We want our dinosaur to blink. This is the upper lid of its left eye; datum is the eye's centre, x to the rear, y inward to the other eye, z up.

The eye's fixed lower half has a 28 mm radius. It is cut flat at x = ±26, where two 3 mm pins stand out 6 mm along the x axis. The lid turns on them by 60° in half a second: its front edge goes from 35° above the horizontal to 25° below. The eye's holder leaves at the back, 12 mm wide, with its top at z = 8. The opening in the soft skin has a 34 mm radius. Inside the skin, a pocket from x = 24 to 46 and z = -24 to 10 makes room for the arm and the link; it ends 18 mm outward of the eye's centre.

A 1.6 mm wire link pulls the lid at x = 35. It runs roughly level below the eye from a motor's horn of 16 mm radius, which turns through the same 60°. If the lid jams, the link can pull with 156 N square to the arm, from the motor's peak of 2.5 N m. Rain and frost; twelve a year.

A thin curved shell with two hubs and an arm would need a complicated mould, so at this number it is printed, in PA12, which is tough and runs on steel pins without grease.

The shell's inside radius is 29 mm, 1 mm clear of the eye, and it is 2.5 mm thick, which leaves 2.5 mm to the skin. It spans 125°. Shut, it still reaches past the top of the eye; open, its rear edge stops 20° above the horizontal, nearly 2 mm over the holder.

The hubs are 12 mm in diameter with 3.2 mm bores, and start at x = ±26.3 for 0.3 mm of end play.

The rear hub carries an arm of 16 mm, equal to the horn's, so both turn alike. It swings 30° either side of straight down. The arm is 3 x 12 mm, as wide as the hub, with a 1.9 mm hole for the wire. A jam bends it where it leaves the hub: 156 N x 10 mm over 72 mm³ is 22 MPa, and printed PA12 breaks at about 48 MPa. An arm 8 mm wide would have only 32 mm³ there, and see 49 MPa. The end of the wider arm still clears the pocket's floor by 2 mm.

CAD program (build123d, mm):

```python
"""Left eyelid."""

import math
from build123d import *

LID_RANGE = 60
EYE_Y = 128
EYE_R = 28
LID_PLAY = 1
LID_T = 2.5
LID_OPEN = 35
LID_SPAN = 125
EYE_FLAT, LID_END_PLAY, LID_HUB_D, LID_HUB_END, LID_PIN, LID_ARM, LID_ARM_X, LID_ARM_T, LID_ARM_W = 26, 0.3, 12, 32, (3, 12), 16, 35, 3, 12
HORN_Y = -10
LINK_HOLE = 1.9


def lid_arms(s):
    """With the eyes open: the angles about x, from y, of the horn's arm and the lid's on the right (1) or the left (-1). Halfway shut, both stand square to their link."""
    lean = math.degrees(math.asin(2 * LID_ARM / (EYE_Y - HORN_Y))) * (s > 0)  # the right link crosses over, so that the lids turn opposite ways
    return 90 * s - lean - LID_RANGE / 2, -90 - lean + s * LID_RANGE / 2


def on_arm(angle, radius=LID_ARM):
    return radius * math.cos(math.radians(angle)), radius * math.sin(math.radians(angle))


def wire_arms(angles):
    """Arms on the plane of the links, each with a hole for its wire."""
    with BuildSketch(Plane.YZ.offset(LID_ARM_X)) as sketch:
        for angle in angles:
            SlotCenterPoint(on_arm(angle, LID_ARM / 2), on_arm(angle), LID_ARM_W)
        holes([on_arm(angle) for angle in angles], LINK_HOLE)
    return extrude(sketch.sketch, LID_ARM_T / 2, both=True)


def eyelid(angle):
    """The open lid of a right eye, which lies at the origin: a shell between two hubs, with an arm at this angle behind."""
    inside, flat, arm = EYE_R + LID_PLAY, EYE_FLAT + LID_END_PLAY, wire_arms([angle])
    with BuildPart() as room:
        Sphere(inside, rotation=(0, 90, 0))
        Box(2 * flat, 3 * inside, 3 * inside, mode=Mode.INTERSECT)
    with BuildPart() as lid:
        with BuildSketch(Plane.XY.rotated((LID_OPEN, 0, 0))):
            Circle(inside + LID_T)
            Rectangle(4 * inside, 2 * inside, align=(Align.CENTER, Align.MIN), mode=Mode.INTERSECT)
        revolve(axis=Axis.X, revolution_arc=LID_SPAN)
        with BuildSketch(Plane.YZ.offset(-LID_HUB_END)):
            Circle(LID_HUB_D / 2)
        extrude(amount=LID_HUB_END + LID_ARM_X + LID_ARM_T / 2)
        add(arm)
        add(room.part, mode=Mode.SUBTRACT)
        Cylinder(LID_PIN[0] / 2 + 0.1, 4 * inside, rotation=(0, 90, 0), mode=Mode.SUBTRACT)
    return lid.part


def holes(places, d):
    """Round holes in the sketch at hand."""
    with Locations(*places):
        Circle(d / 2, mode=Mode.SUBTRACT)


right = eyelid(180 - lid_arms(-1)[1])

result = right.mirror(Plane.XZ)
```
